The lifting axis of a robot's tool head is built on this piece, which hangs from the travelling carriage.

Seen from the front, x runs right from the middle and z up from the head's foot.
- Two carriage arms meet its back: M5 at x ±24, z 25 and 159. Their screws go in from the front, where a slide passes 16 mm ahead and the lifting belt only 2.5 mm, with its inner run at x 20.
- On the front: a 15 mm ball rail, 220 mm long, at x 0, centred on z 127; M4 buffers at z 11 and 243; a home switch on M3 at x −45 and −27, z 226; cable tie mounts on M3 at x 50, z 105 and 228.
- Behind: a 57 mm motor at x 28, z 283. Its pulley, 19.5 mm across, works in front.
- Belt idler on an M5 screw at x 28, z 50, with at least 6 mm of vertical adjustment.
- Side panels stand 118 mm apart, with M3 at z 11, 135, 269 and 315. End caps lie at z 3 and 323, each on M3 at x ±35.
- A 20 mm cable way at x −17, z 261; a shelf behind on M4 at x −14 and 48, z 217.
- Load: 42 N, 80 mm ahead of the front; belt pull up to 157 N.
- Quantity: 300 a year.

Rail, motor, idler and carriage arms must all keep their places to one another, so one flat plate carries them. It is milled from 6061-T6, 118 × 320 × 10 mm, and fills the space between side panels and caps.

The 10 mm thickness serves the screws. The M5 heads for the arms are 5 mm high and sink 5.5 mm, because the belt runs across the upper right one, and leave 4.5 mm of metal to bear on. The edges take M3 threads for panels and caps in the middle of the thickness.

The motor centres in a 38.2 mm recess, 2 mm deep in the back, and its pulley passes through a 22 mm hole. A slot 13 mm long gives the M5 idler screw 7.5 mm of travel for tensioning the belt.

The rail seat has no shoulder. The rail must therefore be set straight and upright with an indicator before its screws are tightened. The plate is anodised.

The part in FreeCAD (millimetres):

```python
"""Head back."""

import math
import FreeCAD as App
import Part
from FreeCAD import Vector

Z_TRAVEL = 100
OVERRUN = 3
Z_SPARE = 16
HEIGHT = 808
NEMA23_HOLES = 47.14
NEMA23_PILOT = 38.1
NEMA23_FLANGE = 5
SWITCH_HOLES = 18
FLAG_W = 18
BUMPER_L = 12
BUMPER_SEAT = 6.5
MGN15_PITCH = 40
MGN15_SEAT = 5.5  # the height at which a rail screw bears
MGN15_BLOCK_L = 42
COLUMN_TOP = 513
BEAM_H = 118
BRIDGE_V = 67
BRIDGE_SCREW = 24
HEAD_Z = 480
HEAD_HALF = 63
HEAD_SIDE_T = 4
HEAD_BACK_T = 10
HEAD_H, HEAD_FLOOR_T, HEAD_CAP_T = HEIGHT - HEAD_Z, 3, 5
HEAD_EAVE, HEAD_IN = HEAD_H - HEAD_CAP_T, HEAD_HALF - HEAD_SIDE_T
HEAD_SIDE_SCREW_Z, HEAD_CAP_SCREW_X = (11, 135, 269, 315), 35
Z_SLIDE_Z = 161
Z_BLOCK = 36
Z_BELT_X = 28
Z_MOTOR_Z = 283
Z_IDLER_Z = 50
Z_RAIL_L, Z_RAIL_Z = Z_TRAVEL + 2 * (OVERRUN + Z_BLOCK) + MGN15_BLOCK_L, Z_SLIDE_Z + Z_SPARE - Z_TRAVEL / 2
Z_FLAG_AT = (-36, 204)
HEAD_DUCT = (-17, 261)
HEAD_DUCT_D = 20
SHELF_Z = 237
SHELF_T = 3
LOOP_X = 50
BACK_TIE_Z = (228, 105)  # heights of cable ties, from the head's foot
MOUNT_SEAT = 1.5
UP, DOWN, LEFT, RIGHT = Vector(0, 0, 1), Vector(0, 0, -1), Vector(-1, 0, 0), Vector(1, 0, 0)
FRONT, BACK = Vector(0, -1, 0), Vector(0, 1, 0)
BOTH = (-1, 1)
PITCH = {3: 0.5, 4: 0.7, 5: 0.8}
CLEARANCE = {3: 3.4, 4: 4.5, 5: 5.5}
COUNTERBORE = {3: 6.5, 4: 8, 5: 10}


def about(size, middle=0):
    return middle - size / 2, middle + size / 2


def bore(points, way, d, depth, lead_in=0):
    """Holes into the face that looks the given way."""
    tools = []
    for p in points:
        tools.append(Part.makeCylinder(d / 2, depth, p, way * -1))
        if lead_in:
            tools.append(Part.makeCone(d / 2 + lead_in, d / 2, lead_in, p, way * -1))
    return tools


def window(point, width, height, depth):
    """An upright slot into the front face."""
    r = width / 2
    h = height / 2 - r
    a, b = point + Vector(r, 0, -h), point + Vector(r, 0, h)
    c, d = point + Vector(-r, 0, h), point + Vector(-r, 0, -h)
    edges = [
        Part.LineSegment(a, b).toShape(),
        Part.Arc(b, point + Vector(0, 0, h + r), c).toShape(),
        Part.LineSegment(c, d).toShape(),
        Part.Arc(d, point + Vector(0, 0, -h - r), a).toShape(),
    ]
    return Part.Face(Part.Wire(edges)).extrude(Vector(0, depth, 0))


def tapping(points, way, m, length):
    """The room that a tap leaves, plain at the major diameter; a blind hole ends in its core drill's point.
    points: where the heads bear; way: where the heads look."""
    depth = length + math.ceil(3 * PITCH[m] + 0.5) / 2
    core, floor = round(m - PITCH[m], 1) / 2, depth + 2 * PITCH[m]
    tools = []
    for p in points:
        tools.append(Part.makeCylinder(m / 2, depth, p, way * -1))
        tools.append(Part.makeCylinder(core, floor, p, way * -1))
        tools.append(Part.makeCone(core, 0, 0.6 * core, p - way * floor, way * -1))
    return tools


# Where the screws' heads bear
BRIDGE_Z = COLUMN_TOP + BEAM_H / 2 - HEAD_Z
BRIDGE_FRONT_SCREWS = [Vector(s * BRIDGE_SCREW, HEAD_BACK_T - 4.5, z) for z in about(2 * BRIDGE_V, BRIDGE_Z) for s in BOTH]
SWITCH_SCREWS = [Vector(x, -3, Z_FLAG_AT[1] + Z_SPARE + FLAG_W / 2 - 3) for x in about(SWITCH_HOLES, Z_FLAG_AT[0])]
BUMPER_SCREWS = [Vector(0, -BUMPER_SEAT, z) for z in about(Z_RAIL_L + BUMPER_L, Z_RAIL_Z)]
SHELF_SCREWS = [Vector(x, HEAD_BACK_T + SHELF_T, SHELF_Z - 20) for x in (-14, 48)]
RAIL_COUNT = int((Z_RAIL_L - 8) // MGN15_PITCH) + 1
Z_RAIL_SCREWS = [Vector(0, -MGN15_SEAT, Z_RAIL_Z + (k - (RAIL_COUNT - 1) / 2) * MGN15_PITCH) for k in range(RAIL_COUNT)]
Z_MOTOR_SCREWS = [Vector(x, HEAD_BACK_T + NEMA23_FLANGE, z) for x in about(NEMA23_HOLES, Z_BELT_X) for z in about(NEMA23_HOLES, Z_MOTOR_Z)]
TIE_MOUNT_SCREWS = [Vector(LOOP_X, -MOUNT_SEAT, z) for z in BACK_TIE_Z]


def motor_seat(point, through, wall):
    """A pilot for a 57 mm motor, with a way through the wall for its pulley."""
    return bore([point], BACK, NEMA23_PILOT + 0.1, 2, lead_in=0.5) + bore([point], BACK, through, wall)


def make_head_back():
    # Carries the Z rail and drive
    back = Part.makeBox(2 * HEAD_IN, HEAD_BACK_T, HEAD_EAVE - HEAD_FLOOR_T, Vector(-HEAD_IN, 0, HEAD_FLOOR_T))
    cuts = motor_seat(Vector(Z_BELT_X, HEAD_BACK_T, Z_MOTOR_Z), 22, HEAD_BACK_T)
    cuts.append(window(Vector(Z_BELT_X, 0, Z_IDLER_Z), CLEARANCE[5], 13, HEAD_BACK_T))
    cuts += bore([Vector(HEAD_DUCT[0], 0, HEAD_DUCT[1])], FRONT, HEAD_DUCT_D, HEAD_BACK_T)

    # Clearance holes, with the heads' counterbores
    cuts += bore(BRIDGE_FRONT_SCREWS, FRONT, CLEARANCE[5], 16)
    cuts += bore(BRIDGE_FRONT_SCREWS, BACK, COUNTERBORE[5], 6)

    # Threads right through the plate
    for points, way, m in (
        (Z_RAIL_SCREWS, FRONT, 3),
        (Z_MOTOR_SCREWS, BACK, 4),
        (BUMPER_SCREWS, FRONT, 4),
        (SWITCH_SCREWS, FRONT, 3),
        (SHELF_SCREWS, BACK, 4),
    ):
        cuts += bore(points, way, m, 17)

    # Blind threads
    for s, way in zip(BOTH, (LEFT, RIGHT)):
        cuts += tapping([Vector(s * HEAD_HALF, HEAD_BACK_T / 2, z) for z in HEAD_SIDE_SCREW_Z], way, 3, 10)
    cuts += tapping([Vector(s * HEAD_CAP_SCREW_X, HEAD_BACK_T / 2, HEAD_H) for s in BOTH], UP, 3, 12)
    cuts += tapping([Vector(s * HEAD_CAP_SCREW_X, HEAD_BACK_T / 2, 0) for s in BOTH], DOWN, 3, 10)
    cuts += tapping(TIE_MOUNT_SCREWS, FRONT, 3, 6)

    for tool in cuts:
        back = back.cut(tool)
    return back.removeSplitter()


result = make_head_back()
Part.show(result)
```
